All the switchgear inside a knitting machine's cabinet sits on one plate. It is wired at the bench, then goes in through the cabinet's door opening, which is 400 mm wide and runs from 30 to 1,176 mm above the cabinet floor.

Positions are from the cabinet's middle, and up from its floor. The plate shuts a window in the wall behind it, ±183 mm wide and from 78 to 1,128 mm up, against lint. That wall takes M6 screws at ±170, 60 and 1,146 up.

The devices weigh 8 kg, have 5.5 mm holes, and must come off from the front:
- inverter, 3.8 kg and 165 mm deep: 0, at 157 and 433
- brake resistor: −140, at 230 and 430
- three rails: ±137, at 575, 800 and 1,005
- wiring duct: ±170, at 690 and 910
- cable bar: ±165, at 1,110
- M20 gland for the motor cable: +110, at 110

Metal parts must be bonded together. 120 a year.

One flat plate, 390 x 1,126 x 3 mm, does three jobs: it carries the devices, shuts the window, and passes the door opening ready wired. It clears the opening by 5 mm at each side and 10 mm at each end, and laps the window by 12 and 38 mm.

It is laser-cut from galvanised DX51D. The zinc protects it without paint, which would insulate the rails and the inverter from the plate.

Nobody can hold a nut behind the plate once it is in, so the devices' 16 holes are tapped M5. Three millimetres gives 3 / 0.8 = 3.75 turns of thread. The inverter loads them most: 37 N x 83 mm / 276 mm = 11 N of pull on its upper screw, which is little.

Four 7 mm holes take the M6 screws to the wall, and a 20.5 mm hole takes the gland. All the M5 holes lie inside the window, so their screw tips stand free behind.

The part in FreeCAD (millimetres):

```python
"""Mounting plate. Its face is x = 0; z counts from the floor under the machine, 60 below the cabinet's floor."""

import FreeCAD as App
import Part
from FreeCAD import Vector

PLATE_HALF = 195
PLATE_T = 3
PLATE_RAIL_Z = (120, 1206)
PLATE_SCREWS = (-170, 170)
MOTOR_GLAND = (110, 170)
INVERTER_AT, INVERTER_SCREWS, RESISTOR_AT, RESISTOR_SCREWS = (0, 355), (-138, 138), (-140, 390), (-100, 100)
TERMINAL_Z = 1065
CONTROL_Z = 860
POWER_Z = 635
DIN_SCREWS = (-137, 137)
DUCT_Y = 170
DUCT_Z = (750, 970)
CABLE_BAR_Z, CABLE_BAR_SCREWS = 1170, (-165, 165)
IN = Vector(-1, 0, 0)


def holes(points, direction, d, depth):
    return [Part.makeCylinder(d / 2, depth, Vector(*p), direction) for p in points]


def plate_fixings():
    """(y, z) of the screws of inverter, brake resistor, rails, duct and cable bar."""
    return ([(INVERTER_AT[0], INVERTER_AT[1] + z) for z in INVERTER_SCREWS] + [(RESISTOR_AT[0], RESISTOR_AT[1] + z) for z in RESISTOR_SCREWS]
            + [(y, z) for z in (TERMINAL_Z, CONTROL_Z, POWER_Z) for y in DIN_SCREWS] + [(y, z) for y in (-DUCT_Y, DUCT_Y) for z in DUCT_Z]
            + [(y, CABLE_BAR_Z) for y in CABLE_BAR_SCREWS])


def mounting_plate_holes():
    return holes([(0, *at) for at in plate_fixings()], IN, 5, PLATE_T + 3)


p = Part.makeBox(PLATE_T, 2 * PLATE_HALF, PLATE_RAIL_Z[1] - PLATE_RAIL_Z[0] + 40,
                 Vector(-PLATE_T, -PLATE_HALF, PLATE_RAIL_Z[0] - 20))
p = p.makeFillet(5, [e for e in p.Edges if abs(e.Length - PLATE_T) < 1e-6])
cutters = holes([(0, y, z) for y in PLATE_SCREWS for z in PLATE_RAIL_Z], IN, 7, PLATE_T)
cutters += holes([(0, *MOTOR_GLAND)], IN, 20.5, PLATE_T)
cutters += mounting_plate_holes()

result = p.cut(cutters)
Part.show(result)
```
